Each end of a portable marking head stands on one leg, between the head and an adjustable magnet foot. One drawing must serve both ends, turned half round. Heights are above the steel; y from the middle, rear positive.

- Head: vertical face from height 130 up, with M5 threads at y ±20, heights 138 and 168. A frame lies at 182.
- End panel: 8 mm outside that face. A nut 7.9 mm across stands 2 mm in from it at y -31, height 160.
- Foot bracket outside: M4 screws at y ±12, heights 64 and 84. The magnet rises to 46 under the leg.
- Window plate inside: M4 screws at y ±12, height 55.
- Cover: 123 mm wide inside, its rim at 125; its lower corners need backing.
- Cable clip: M4 screw at y 53.5, height 132.
- Load: 150 N, square to the leg, at the steel, which lies 5 mm lower when the foot is extended.
- 1,000 a year.

A flat plate does this job, laser-cut from 6 mm 6061-T6 and then drilled, tapped and countersunk in a jig. Six millimetres leave 2 mm to the end panel and give the M4 screws a thread one and a half diameters long.

The plate is 60 mm wide. At the lower M5 screws, whose countersinks take 22.4 mm off that width, the load gives 150 x 143 / 226 = 95 MPa, well below what the alloy bears.

It runs from height 48, which is 2 mm above the raised magnet, to 176, below the frame. The M5 screws are countersunk so that nothing stands out toward the panel.

Two arms, 12 mm high and 122.4 mm across, reach to 0.3 mm from the cover's sides and stop its corners from being pushed in. One arm also takes the cable clip.

The clip and the panel's nut each sit on one side only. Their holes and 10 mm reliefs are made on both sides, so the same piece fits either end.

The part in OpenSCAD (millimetres):

```openscad
// Leg. Its inner face lies on x = 0 and its lower end, 48 above the steel, on z = 0. Two arms back the cover's lower corners, and one carries a cable clip

$fn = 96;

CLEARANCE_5 = 5.5;  // ISO 273 medium
COUNTERSINK_5 = 11.2;  // ISO 10642
BOX_W = 126;
COVER_T = 1.5;
HANDLE_Y = 11;
HANDLE_Z = 160;
HANDLE_HOLES = 84;
SLOT_PITCH = 24;
WINDOW_SCREW_Z = 55;
LEG_T = 6;
LEG_W = 60;
LEG_Z = 48;  // lower end above the steel
LEG_H = 128;  // length
LEG_SCREW_Y = 20;
LEG_SCREW_ZS = [138, 168];
LEG_ARM_Z = 132;
LEG_ARM_H = 12;
LEG_ARM_PLAY = 0.3;
NUT_RELIEF_D = 10;
CLIP_SCREW_Y = 53.5;
BRACKET_SCREW_ZS = [64, 84];
eps = 0.01;

module rounded_rectangle(w, h, r) {
    offset(r) offset(delta = -r) square([w, h], center = true);
}

// A countersink's cone, its mouth on z = 0.
module countersink(d, mouth) {
    depth = (mouth - d) / 2;
    translate([0, 0, -depth - eps])
        cylinder(h = depth + 2 * eps, r1 = d / 2 - eps, r2 = mouth / 2 + eps);
}

// Places a pair of children at each height above the steel.
module leg_holes(heights, y) {
    for (z = heights, s = [-1, 1])
        translate([s * y, z - LEG_Z]) children();
}

module profile() {
    difference() {
        union() {
            translate([0, LEG_H / 2]) rounded_rectangle(LEG_W, LEG_H, 2);
            translate([0, LEG_ARM_Z - LEG_Z])
                rounded_rectangle(BOX_W - 2 * (COVER_T + LEG_ARM_PLAY), LEG_ARM_H, 3);
        }
        leg_holes([HANDLE_Z], HANDLE_HOLES / 2 - HANDLE_Y)
            circle(d = NUT_RELIEF_D);  // clears the end panel's nut
        leg_holes([LEG_ARM_Z], CLIP_SCREW_Y) circle(d = 4);
        leg_holes(concat([WINDOW_SCREW_Z], BRACKET_SCREW_ZS), SLOT_PITCH / 2) circle(d = 4);
        leg_holes(LEG_SCREW_ZS, LEG_SCREW_Y) circle(d = CLEARANCE_5);
    }
}

module leg() {
    rotate([90, 0, 90])
        difference() {
            linear_extrude(LEG_T) profile();
            translate([0, 0, LEG_T])
                leg_holes(LEG_SCREW_ZS, LEG_SCREW_Y) countersink(CLEARANCE_5, COUNTERSINK_5);
        }
}

leg();
```
